Each of a drone's four propellers needs a vertical shaft, 400,000 a year in all, running at up to 7,650 rpm in two oiled bronze bushes of 1.53 mm bore at z 1.2 to 3.2 and 11.5 to 13.5 mm above the arm's underside. A plastic gear with a 1.47 mm bore is pressed on between them, and the propeller hub slips on from above, from z 14.7, with a 1.2 mm screw through its side at z 17.3 to hold it. The shaft carries 3.8 mN m, 9 at a jam, and 0.45 N of thrust; if a blade is lost, the other pulls sideways with about 10 N at z 21.75. Use is dry, but damp air gets in.

A lost blade sizes the diameter. Ten newtons act 8.25 mm above the upper bush, so a 1.5 mm shaft sees 82.5 / 0.33 = 250 MPa, which hard-drawn 304 wire stands. At 1.0 mm it would be 840 MPa, with little left for a crash. Stainless needs no plating, which would change the fit in the bushes.

The shaft is a plain length of wire from z 1.6 to 19.3, 17.7 mm long. That fills most of the lower bush and gives the hub 4.6 mm of engagement. Wire is cut and both ends are chamfered in a forming blow, so they enter bushes and hub without scraping.

A notch is ground in it at z 17.3, 1.2 mm long and 0.3 mm deep. The hub's screw stands in it, so the propeller can't lift off, and 0.45 mm of the radius is left on that side.

The model, in FreeCAD:

```python
"""Rotor shaft."""

import FreeCAD as App
import Part
from FreeCAD import Vector

SHAFT_D, SHAFT_Z = 1.5, (1.6, 19.3)
NOTCH_Z, NOTCH_LENGTH, NOTCH_X = 17.3, 1.2, 0.45  # the flat for the hub's cross screw


def spin(corners):
    """Revolves a half section (radius, z) about z."""
    points = [Vector(x, 0, z) for x, z in corners]
    section = Part.Face(Part.makePolygon(points + points[:1]))
    return section.revolve(Vector(0, 0, 0), Vector(0, 0, 1), 360)


r, (z0, z1) = SHAFT_D / 2, SHAFT_Z
shaft = spin([(0, z0), (r - 0.15, z0), (r, z0 + 0.25), (r, z1 - 0.25), (r - 0.15, z1), (0, z1)])
notch = Part.makeBox(SHAFT_D - NOTCH_X, 2 * SHAFT_D, NOTCH_LENGTH,
                     Vector(NOTCH_X, -SHAFT_D, NOTCH_Z - NOTCH_LENGTH / 2))

result = shaft.cut(notch)
Part.show(result)
```
